This rod links a hydraulic cylinder to the arm of a robot that it helps to carry. It is always pulled, never pushed. Lengths are from the centre of the rod eye.

- Eye: face at 92 mm, with a thread M30 × 2, 36 mm deep.
- Piston: thread M30 × 2 from 564 to 598 mm; ahead of it, from 552 to 564 mm, a bore of 36.06 mm centres the rod. Oil must not leak through the thread.
- Guide: bronze bush, lip seal and wiper for a 36 mm rod. They run between 130 and 490 mm, with a stroke of up to 316 mm at each lift.
- A bellows' cuff of 35 mm bore, 9 mm wide, is clamped between 96 and 105 mm and must not slip.
- Oil at up to 260 bar acts on the ring between a 70 mm bore and the rod.
- Dust and damp air, three shifts.
- Yearly need: 400.

The greatest pull is 26 × π/4 × (70² − 36²) = 74 kN. The weakest places are the 27 mm reliefs behind the threads: 74,000/573 = 129 MPa. Quenched and tempered 42CrMo4 bears this with a margin for the endless load changes. As the rod is only pulled, buckling plays no part.

Both ends are turned with M30 × 2 studs that draw up against shoulders at 92 and 564 mm. The 36 mm shank between them is induction hardened, ground and hard chromed, because seal and wiper run on it in dust.

Just ahead of the piston's shoulder a groove takes an O-ring with a back-up ring. It seals in the centring bore and keeps the oil from the thread.

A groove 0.5 mm deep and 9 mm wide locates the cuff. At 35 mm across it is still stronger than the reliefs, and it never reaches the wiper.

The part in CadQuery (millimetres):

```python
"""Piston rod. z = 0 is the centre of the rod eye, and the rod runs from there toward -z: what lies at 92 mm is at z = -92."""

import math
import cadquery as cq

EYE_NECK = 92
EYE_THREAD = 30
ROD_D, PISTON_LENGTH, PISTON_BACK = 36, 34, 598  # the piston's back lies so far from the rod eye
CUFF_D, CUFF_Z = 35, (-EYE_NECK - 13, -EYE_NECK - 4)  # the rod's groove for the bellows' cuff
BACKED_GROOVE = (5, 2.4)


def groove(r, z0, z1, depth):
    return [(r, z0), (r - depth, z0), (r - depth, z1), (r, z1)]


def backed_groove(r, z):
    """The groove of an O-ring and its back-up ring."""
    wide, depth = BACKED_GROOVE
    return groove(r, z - wide / 2, z + wide / 2, depth)


def stud(d, tip, shoulder):
    """A turned thread from its chamfered tip to the relief at its shoulder."""
    way = math.copysign(1, shoulder - tip)
    return [(d / 2 - 1.5, tip), (d / 2, tip + 1.5 * way), (d / 2, shoulder - 4 * way), (d / 2 - 1.5, shoulder - 4 * way), (d / 2 - 1.5, shoulder)]


PISTON_FRONT = PISTON_LENGTH - PISTON_BACK
ROD_RING_Z = PISTON_FRONT + 5.5
ROD_OUTSIDE = [
    *stud(EYE_THREAD, 1 - PISTON_BACK, PISTON_FRONT),
    (ROD_D / 2 - 0.6, PISTON_FRONT),
    (ROD_D / 2, PISTON_FRONT + 0.6),
    *backed_groove(ROD_D / 2, ROD_RING_Z),
    *groove(ROD_D / 2, *CUFF_Z, (ROD_D - CUFF_D) / 2),
    (ROD_D / 2, -EYE_NECK - 2),
    (ROD_D / 2 - 0.8, -EYE_NECK),
    *stud(EYE_THREAD, 32 - EYE_NECK, -EYE_NECK)[::-1],
]

result = (
    cq.Workplane("XZ")
    .polyline([(0, ROD_OUTSIDE[0][1]), *ROD_OUTSIDE, (0, ROD_OUTSIDE[-1][1])])
    .close()
    .revolve(360, (0, 0, 0), (0, 1, 0))
)
```
